This is the lower half of a toy's spinning cage, the guard under its propeller. The datum is the seam with the upper half, whose rim is 84.7 mm across there.

From the upper half, four hooks 4.4 mm wide reach 3.0 mm below the seam, 90 degrees apart. Their barbs point outward to radius 41.9 mm and catch 1.4 mm down. Midway between them, at radius 40.5 mm, four 1.2 mm thread-forming screws enter by 3.4 mm.

The propeller sweeps to radius 33 mm. At its lowest it reaches 4.0 mm below the seam at the tip, 5.2 at radius 26 and 6.1 at radius 20. A finger grip, 29 mm across, lies 10.5 to 15 mm below the seam; the cage goes on over it and spins round it.

Air must pass freely. A catching finger presses with 5 N and must not reach the blades, and the toy falls 1.5 m. The tool opens straight, without slides. 300,000 a year.

A guard that is caught and dropped should bend and recover, so this is injection moulded PP.

Three rings, at radius 21.5, 29.5 and 34.8 mm, hang on eight spokes. They are narrow in plan for the air, 1.5 mm for the inner one and 1.1 for the others, but 2.2 and 2.0 mm deep for stiffness. The spokes are 1.3 mm wide and deepest, 2.6 mm, about midway, near the middle ring. They stay about 1.6 mm from the blades at their lowest. The inner ring leaves 41.5 mm open, so it passes the grip easily.

The hooks need holes in the rim, and the tool has no slides. So the rim steps in from radius 42.3 to 41.1 mm at 2.3 mm below the seam, and steel from above and below meets in each hole. The holes are 5 mm wide, for hooks of 4.4.

Four bosses, 2.8 mm across, take the screws in 0.95 mm pilots with 0.5 mm spare at the tip.

The outer ring is there for small fingers. Without it, the opening between the middle ring and the rim is 9.4 mm wide, and a small finger pushed through it can touch a blade. The ring splits that opening into two of about 4.2 mm and lies outside the propeller's sweep. The widest opening left is the 6.7 mm between the first two rings, narrower than a child's fingertip of about 8 mm.

The part in CadQuery (millimetres):

```python
"""Lower cage."""

import math
import cadquery as cq

DRAFT = math.tan(math.radians(1.2))  # deep walls
RIM_R = 42.5
RIM_WALL = 0.9
BAND_R = 41.1  # the narrower band below the step
STEP_H, RIM_BOTTOM_H, RIM_BOTTOM_R = -2.3, -5.3, 40.3
LOWER_RIM_R = 42.3
VANES = 8  # lifting vanes on the upper half, with a spoke under each
PITCH_ANGLE = 360 / VANES
CATCH_ANGLE = -112.5  # catches and screws take turns, one at the outer end of each spoke
SCREW_ANGLE = CATCH_ANGLE + PITCH_ANGLE
CATCH_H = -1.4
CATCH_HOLE_W, CATCH_HOLE_H, CATCH_PLAY = 5, -3.5, 0.15
RIM_SCREW_R, RIM_SCREW_H = 40.5, 2.6
RIM_RIB_R, RIM_RIB_D = 41.7, 2.2  # a round rib runs down the rim from each screw
SCREW_L = 6
SCREW_PILOT = 0.95
BOSS_D = 2.8
SCREW_TIP_ROOM = 0.5
LOWER_DOME = [(19.2, -11.3), (28.5, -9.7), (RIM_BOTTOM_R - 0.4, RIM_BOTTOM_H + 0.1)]
LOWER_RINGS = [(21.5, 1.5, 2.2), (29.5, 1.1, 2), (34.8, 1.1, 2)]  # radius, width, depth; the last keeps small fingers from the blades
SPOKE_W, SPOKE_DEPTHS = 1.3, (2.1, 2.6, 1.6)  # from the inner ring to the rim


def arc_through(points):
    arc = cq.Edge.makeThreePointArc(*[cq.Vector(x, y, 0) for x, y in points])
    return arc.arcCenter(), arc.radius()


def on_arc(points, r):
    """Height of a dome at the radius r."""
    centre, radius = arc_through(points)
    return centre.y + math.copysign(math.sqrt(radius**2 - (r - centre.x) ** 2), points[1][1] - centre.y)


def turned(profile):
    """A solid of revolution from (radius, height) corners; a third number rounds that corner."""
    corners = [corner[:2] for corner in profile]
    section = cq.Sketch().polygon(corners + corners[:1])
    for r, h, size in (corner for corner in profile if len(corner) == 3):
        section = section.reset().vertices(cq.selectors.NearestToPointSelector((r, h, 0))).fillet(size)
    return cq.Workplane("XZ").placeSketch(section.reset()).revolve(360, (0, 0, 0), (0, 1, 0))


def around(part, radius, count, start):
    """Copies of a part, turned about the Z axis."""
    shape = part.val()
    return cq.Workplane("XY").polarArray(radius, start, 360, count).eachpoint(lambda loc: shape.moved(loc))


def screw_pilot(grip):
    """The cored hole for a screw that enters so far."""
    deep = grip + SCREW_TIP_ROOM
    return turned([(0, 0), (SCREW_PILOT / 2, 0), (SCREW_PILOT / 2 - 0.06, -deep), (0, -deep)])


def rim_rib(top, bottom):
    """Under a rim screw; it narrows downward."""
    return turned([(0, bottom), (RIM_RIB_D / 2 + bottom * 2 * DRAFT, bottom),
                   (RIM_RIB_D / 2 + top * 2 * DRAFT, top), (0, top)]).translate((RIM_RIB_R, 0, 0))


def catch_hole():
    """The barb snaps in under the lower rim's band."""
    return (
        cq.Workplane("XY")
        .box(RIM_R + 1 - 38.5, CATCH_HOLE_W, CATCH_H + CATCH_PLAY - CATCH_HOLE_H, centered=(False, True, False))
        .translate((38.5, 0, CATCH_HOLE_H))
    )


def under(r):
    return on_arc(LOWER_DOME, r)


bottom = [(r, under(r) + 0.05) for r in (LOWER_RINGS[0][0], 30, RIM_BOTTOM_R - 0.35)]
top = [(r, h + depth) for (r, h), depth in zip(bottom, SPOKE_DEPTHS)]
spoke = (
    cq.Workplane("XZ")
    .moveTo(*bottom[0])
    .threePointArc(bottom[1], bottom[2])
    .lineTo(*top[2])
    .threePointArc(top[1], top[0])
    .close()
    .extrude(SPOKE_W / 2, both=True)
)

cage = turned([(LOWER_RIM_R - RIM_WALL + 0.25, 0), (LOWER_RIM_R, 0), (LOWER_RIM_R - 0.15, STEP_H, 0.4), (BAND_R, STEP_H),
               (RIM_BOTTOM_R + 0.15, RIM_BOTTOM_H, 0.5), (RIM_BOTTOM_R - 0.8, RIM_BOTTOM_H),
               (BAND_R - 0.65, STEP_H + 0.8), (LOWER_RIM_R - RIM_WALL - 0.03, STEP_H + 0.8), (LOWER_RIM_R - RIM_WALL, -0.35)])
for radius, width, depth in LOWER_RINGS:
    a, b = radius - width / 2, radius + width / 2
    cage = cage.union(turned([(a, under(a), 0.25), (b, under(b), 0.25), (b, under(b) + depth), (a, under(a) + depth)]))
cage = cage.cut(around(catch_hole(), 0, VANES // 2, CATCH_ANGLE))
cage = cage.union(around(spoke, 0, VANES, CATCH_ANGLE))
boss = turned([(0, 0), (BOSS_D / 2, 0), (BOSS_D / 2 - 0.08, RIM_BOTTOM_H + 0.05, 0.8), (0, RIM_BOTTOM_H + 0.05)])
cage = cage.union(around(boss, RIM_SCREW_R, VANES // 2, SCREW_ANGLE))
cage = cage.union(around(rim_rib(0, STEP_H + 0.05), 0, VANES // 2, SCREW_ANGLE))
cage = cage.cut(around(screw_pilot(SCREW_L - RIM_SCREW_H), RIM_SCREW_R, VANES // 2, SCREW_ANGLE))

result = cage
```
